When a drone's arm is plugged in, its wires must join unseen, and this insulator holds the hub's contacts; 600 a year. The datum is a shoulder in the arm's socket, where the bore steps from 26 mm in front to 24 mm behind. An M3 set screw from above, 4 mm behind the shoulder, ends 10 mm from the axis. The arm's half is a cup of 19.7 mm bore, with its mouth 2 mm and its floor 11 mm in front of the shoulder; it may arrive 0.1 mm off centre. Its pins stand 6 mm (power) and 5 mm from the floor. The contact bodies are two of 4.5 × 8 mm at 5.5 mm to either side, three of 2.2 × 8 mm (one 5.5 mm above, two 5.5 mm below and 4 mm apart), and in some arms one of 3.8 × 16 mm on the axis. Power is 25 V and 36 A at peak.

Rigid halves that are 0.1 mm out of line would strain the contacts, so this half floats. Its flange and rear skirt are 0.6 mm smaller than their bores, which gives 0.3 mm each way. The shoulder stops it going back, and the set screw's tip in a 3.6 mm hole keeps it from coming out or turning.

The 19.6 mm nose has a 0.8 mm lead-in. It is 3.5 mm inside the cup before the power pins reach their sockets, so the cup does the centring.

Phenolic laminate insulates, stays stiff when the contacts warm up under load and turns cleanly from rod. The seats are drilled from the mating face, 0.1 mm wide of the contacts for adhesive. The 8 mm contacts sit 0.5 mm below the face and bear on a step, which takes the push of the pins. The thinnest web, between power and centre contacts, is 1.25 mm. A well 19 mm across and 8 mm deep at the back is potted round the leads. The set screw's hole opens into this well, so a greased 3.6 mm pin fills the hole, flush with the well's wall, until the resin has set; otherwise resin would block the screw's tip.

CAD program (CadQuery, mm):

```python
"""Hub connector. Insulator for the socket contacts. It floats between the socket's shoulder and the set screw's tip; the leads are potted in its well. x runs outward along the arm from the drone's centre, so the shoulder lies at x = 183; z points toward the set screw."""

import cadquery as cq

SOCKET_X = (141, 221)
SOCKET_FLANGES = (144, 179)
SOCKET_WAY = 24
SOCKET_BORE = 26
SOCKET_DEEP = 38
LINK_BACK = 8
LINK_FLANGE_T = 1.5
LINK_NOSE_D = 19.6
LINK_NOSE_L = 9
LINK_FLOAT, LINK_LEAD_IN, LINK_WELL_D, LINK_RECESS, LINK_PITCH = 0.3, 0.8, 19, 0.5, 5.5  # the float is each way; the seats stray by 0.1
LINK_SEAT = SOCKET_X[1] - SOCKET_DEEP
LINK_NOSE = LINK_SEAT + LINK_FLANGE_T + LINK_NOSE_L
CONTACTS = {"power": (3.5, 6, 4.5, 5, 8, 3.6), "signal": (1, 5, 2.2, 5, 8, 1.7), "coax": (2.4, 5, 3.8, 11, 16, 3.9)}
GLUE_GAP = 0.1  # on the diameter, round contacts and insulators
LINK_CONTACTS = {"power": [(-LINK_PITCH, 0), (LINK_PITCH, 0)], "signal": [(-2, -LINK_PITCH), (2, -LINK_PITCH), (0, LINK_PITCH)], "coax": [(0, 0)]}


def along_x(start, end, diameter):
    return cq.Workplane("YZ", origin=(start, 0, 0)).circle(diameter / 2).extrude(end - start)


def contact_holes(body, face, depth_of):
    """From the mating face inward: each contact is bonded in its seat, and all but the coaxial one bear on the step to their lead's hole."""
    for kind, points in LINK_CONTACTS.items():
        contact = CONTACTS[kind]
        body = (
            body.copyWorkplane(face)
            .pushPoints(points)
            .cboreHole(contact[5], contact[2] + GLUE_GAP, depth_of(contact))
        )
    return body


back, face = LINK_SEAT - LINK_BACK, LINK_SEAT + LINK_FLANGE_T
half = (
    along_x(back, LINK_SEAT, SOCKET_WAY - 2 * LINK_FLOAT)
    .union(along_x(LINK_SEAT, face, SOCKET_BORE - 2 * LINK_FLOAT))
    .union(along_x(face, LINK_NOSE, LINK_NOSE_D))
    .faces("<X or >X")
    .edges()
    .chamfer(LINK_LEAD_IN)
    .cut(along_x(back, LINK_SEAT, LINK_WELL_D))
)
half = contact_holes(half, cq.Workplane("YZ", origin=(LINK_NOSE, 0, 0)), lambda contact: LINK_RECESS + contact[4])

result = half.cut(
    cq.Workplane("XY", origin=(SOCKET_FLANGES[1], 0, 0)).circle(1.5 + LINK_FLOAT).extrude(SOCKET_WAY)
)
```
